Above the driven wheel of a steered drive unit, seven cables of 4 to 8 mm come down through a guide of 78 mm bore, in a 96 mm hole in the middle of a steel plate, and must get away to both sides without touching the tyre. From the wheel's axis and mid-plane, the plate's underside is 129 mm up, the tyre is 200 mm in diameter and 70 wide, and a steel cheek 20 mm thick, starting 40 mm to one side, has an opening 65 mm wide from 104 mm up to the plate, with 4 mm corner radii. Plate, cheek and wheel steer together, the cables must not pull loose as they do, and 400 are needed a year for dry indoor use.

The space between tyre and plate is 29 mm high, and the cables need a floor in it. A channel of 2 mm S235, laser cut, bent and welded under the plate, gives them one; its two legs also close the sides. The plate's hole is wider than the channel, though, so for about 72 mm the legs' top edges stand bare where the cables come down, and left square they could chafe the cables as the unit steers. These edges, and those of the ends and slots, are therefore rounded to 0.5 mm on the flat blank, which leaves 1 mm of the sheet's thickness flat against the plate. The guide also leaves up to 7 mm open outside each leg, so when the unit is wired, every cable must be led down between the legs before it is tied.

The channel is 64 mm wide and 25 high, so it passes through the cheek's opening, and its outer bends match the 4 mm corners there. Its underside stays 4 mm above the tyre. Because both steer together, this gap does not change.

Inside it is 60 mm wide and 23 high. The seven cables add up to about 41 mm, so they lie side by side. At 160 mm long it reaches 45 mm past the tyre on each side. Pairs of 8 × 3 mm slots, 10 mm from each end, take cable ties.

CAD program (FreeCAD, mm):

```python
"""Cable tray."""

import math

import FreeCAD as App
import Part
from FreeCAD import Vector

SKIN = 2
EDGE_R = 0.5  # all cut edges are rounded on the flat blank, for the cables' sake
WHEEL_R = 100
Z_BASE = 229
TRAY_W, TRAY_L, Z_NOTCH = 64, 160, 2 * WHEEL_R + 4


def corners_of(w, h, x=0, y=0):
    return [(x + sx * w / 2, y + sy * h / 2) for sx in (-1, 1) for sy in (-1, 1)]


def channel_side(x, w, bottom, top, r):
    """The edges of one face of the channel's sheet at x: down, across and up, with bends of radius r."""
    y, k = w / 2, r * (1 - math.sqrt(0.5))
    return [
        Part.LineSegment(Vector(x, -y, top), Vector(x, -y, bottom + r)).toShape(),
        Part.Arc(Vector(x, -y, bottom + r), Vector(x, -y + k, bottom + k), Vector(x, -y + r, bottom)).toShape(),
        Part.LineSegment(Vector(x, -y + r, bottom), Vector(x, y - r, bottom)).toShape(),
        Part.Arc(Vector(x, y - r, bottom), Vector(x, y - k, bottom + k), Vector(x, y, bottom + r)).toShape(),
        Part.LineSegment(Vector(x, y, bottom + r), Vector(x, y, top)).toShape(),
    ]


def slot(length, w, x, y, depth):
    """A slot along x with round ends, from z = 0 up to depth."""
    a, r = (length - w) / 2, w / 2
    wire = Part.Wire([
        Part.LineSegment(Vector(x - a, y - r, 0), Vector(x + a, y - r, 0)).toShape(),
        Part.Arc(Vector(x + a, y - r, 0), Vector(x + a + r, y, 0), Vector(x + a, y + r, 0)).toShape(),
        Part.LineSegment(Vector(x + a, y + r, 0), Vector(x - a, y + r, 0)).toShape(),
        Part.Arc(Vector(x - a, y + r, 0), Vector(x - a - r, y, 0), Vector(x - a, y - r, 0)).toShape(),
    ])
    return Part.Face(wire).extrude(Vector(0, 0, depth))


def make_cable_tray():
    """A channel under the base plate that keeps the cables off the tyre; they are tied at its ends.

    Its origin is the middle of its underside, 104 above the wheel's axis, and x runs along that axis. Z_BASE and Z_NOTCH are heights above the floor.
    """
    x, y, top = -TRAY_L / 2, TRAY_W / 2, Z_BASE - Z_NOTCH
    outside = channel_side(x, TRAY_W, 0, top, 2 * SKIN)
    inside = channel_side(x, TRAY_W - 2 * SKIN, SKIN, top, SKIN)
    right = Part.LineSegment(Vector(x, y, top), Vector(x, y - SKIN, top)).toShape()
    left = Part.LineSegment(Vector(x, -y + SKIN, top), Vector(x, -y, top)).toShape()
    profile = Part.Face(Part.Wire(outside + [right] + inside[::-1] + [left]))
    tray = profile.extrude(Vector(TRAY_L, 0, 0))

    for sx, sy in corners_of(TRAY_L - 20, TRAY_W - 24):
        tray = tray.cut(slot(8, 3, sx, sy, SKIN))

    # Where bends and slot ends run on into flats there is no edge to round.
    smooth = [edge for face in tray.Faces if isinstance(face.Surface, Part.Cylinder)
              for edge in face.Edges if isinstance(edge.Curve, Part.Line)]
    sharp = [edge for edge in tray.Edges if not any(edge.isSame(s) for s in smooth)]
    return tray.makeFillet(EDGE_R, sharp)


result = make_cable_tray()
Part.show(result)
```
